At every battery change the operator pushes a large plug into a drone's side and pulls it out again; this bracket holds the socket, with two smaller ones for pump and signals. Take the middle of the connector face's top edge as datum. The drone's flat underside lies level with it, with two M3 threads 15 mm behind the face and 28.4 mm to each side. It is a strip 66 mm wide here, and the open channel from which the connectors' leads come down begins 22 mm behind the face. The battery connector is 40 x 20 mm, with a 58 x 23 mm flange behind the panel and screws 50 mm apart, and reaches 18 mm back. The others are M12 sockets with 15 mm hexagons. Landing legs leave 102 mm of width. Spray and washing reach it. We need 3,000 yearly.

The bracket must carry three connectors below a flat underside and take hand forces in and out. An angle does this in one piece. It is moulded in glass-filled nylon, which is stiff and insulates round a battery connector.

The face is 100 mm wide, which fits between the legs and takes the M12 holes 40 mm to each side of the battery plug. It is 27 mm high: the plug's centre lies 14.5 mm down, so its flange just clears the foot above and ends 1 mm above the lower edge. Face and foot are about 2.5 mm thick. The foot runs 22 mm back, over the connector's rear, and narrows to 66 mm. The plug's window has 0.4 mm of play and the M12 holes 0.2 mm.

The model, in build123d:

```python
"""Plug bracket. An angle between the right legs; its face lies on x = 0 and its foot under z = 0."""

from collections import namedtuple
from math import hypot, radians, tan
from build123d import *

DRAFT = 0.6
M3_CLEAR = 3.4
BODY_BOTTOM = -48
BOX_W = 31
LANE_END = 124
BRACKET_X, BRACKET_T, BRACKET_W, BRACKET_H, PLUG_Z = 146, 2.5, 100, 27, -62.5
LANE_BOSS_Y = 28.4
BRACKET_SCREWS = [(131, -LANE_BOSS_Y), (131, LANE_BOSS_Y)]
Connector = namedtuple("Connector", "w h front back screws poles")
BATTERY_PLUG = Connector(40, 20, 8, 18, 50, 18)
ROUND_SOCKET_Y = 40
ROUND_SOCKET_D = 12


def both_sides(half):
    return half + [(-x, y) for x, y in reversed(half) if x]


def inset(points, by):
    """An anticlockwise outline moved inward, by one distance or by one for each edge."""
    lines = []
    for k, ((x0, y0), (x1, y1)) in enumerate(zip(points, points[1:] + points[:1])):
        length = hypot(x1 - x0, y1 - y0)
        a, b = (y0 - y1) / length, (x1 - x0) / length
        lines.append((a, b, a * x0 + b * y0 + (by[k] if isinstance(by, list) else by)))
    return [((c * e - b * f) / (a * e - b * d), (a * f - c * d) / (a * e - b * d))
            for (a, b, c), (d, e, f) in zip(lines[-1:] + lines[:-1], lines)]


def stack(*levels):
    """A flat-faceted solid through (z, outline) levels whose edges are parallel."""
    rings = [[(x, y, z) for x, y in points] for z, points in sorted(levels)]
    loops = [rings[0][::-1], rings[-1]]
    for low, high in zip(rings, rings[1:]):
        loops += [[low[k - 1], low[k], high[k], high[k - 1]] for k in range(len(low))]
    return Solid(Shell([Face(Wire.make_polygon(loop)) for loop in loops]))


def prism(points, z0, z1, draft=DRAFT):
    """An outline at z0 that narrows toward z1."""
    return stack((z0, points), (z1, inset(points, abs(z1 - z0) * tan(radians(draft)))))


def post(x, y, d, z0, z1, draft=0.0):
    """A round boss or hole, d across at z0, that widens toward z1."""
    base = Plane((x, y, z0), x_dir=(1, 0.4, 0), z_dir=(0, 0, z1 - z0))
    if not draft:
        return Solid.make_cylinder(d / 2, abs(z1 - z0), base)
    return Solid.make_cone(d / 2, d / 2 + abs(z1 - z0) * tan(radians(draft)), abs(z1 - z0), base)


def socket_window(size):
    """The cut-out and screw holes for a flanged connector."""
    with BuildSketch(mode=Mode.PRIVATE) as window:
        RectangleRounded(size.w + 0.4, size.h + 0.4, 2)
        with GridLocations(size.screws, 0, 2, 1):
            Circle(M3_CLEAR / 2)
    return window.sketch


half, heel, face = BRACKET_W / 2, LANE_END - BRACKET_X, Plane.YZ * Pos(0, PLUG_Z - BODY_BOTTOM)
with BuildPart() as bracket:
    add(prism([(heel, -BOX_W - 2), (-BRACKET_T, -half), (0, -half), (0, half), (-BRACKET_T, half), (heel, BOX_W + 2)], 0, -BRACKET_T - 1, 0))
    split(bisect_by=Plane(Pos(BRACKET_SCREWS[0][0] - BRACKET_X, 0, -BRACKET_T) * Rot(Y=DRAFT)))
    add(Plane.YZ * prism(both_sides([(half - 6, -BRACKET_H), (half, 6 - BRACKET_H), (half, 0)]), -BRACKET_T, 0, 0))
    add([post(x - BRACKET_X, y, M3_CLEAR, 0, -BRACKET_T - 1) for x, y in BRACKET_SCREWS], mode=Mode.SUBTRACT)
    extrude(face * socket_window(BATTERY_PLUG), -BRACKET_T, mode=Mode.SUBTRACT)
    add([face * post(s * ROUND_SOCKET_Y, 0, ROUND_SOCKET_D + 0.2, 0, -BRACKET_T) for s in (1, -1)], mode=Mode.SUBTRACT)

result = bracket.part
```
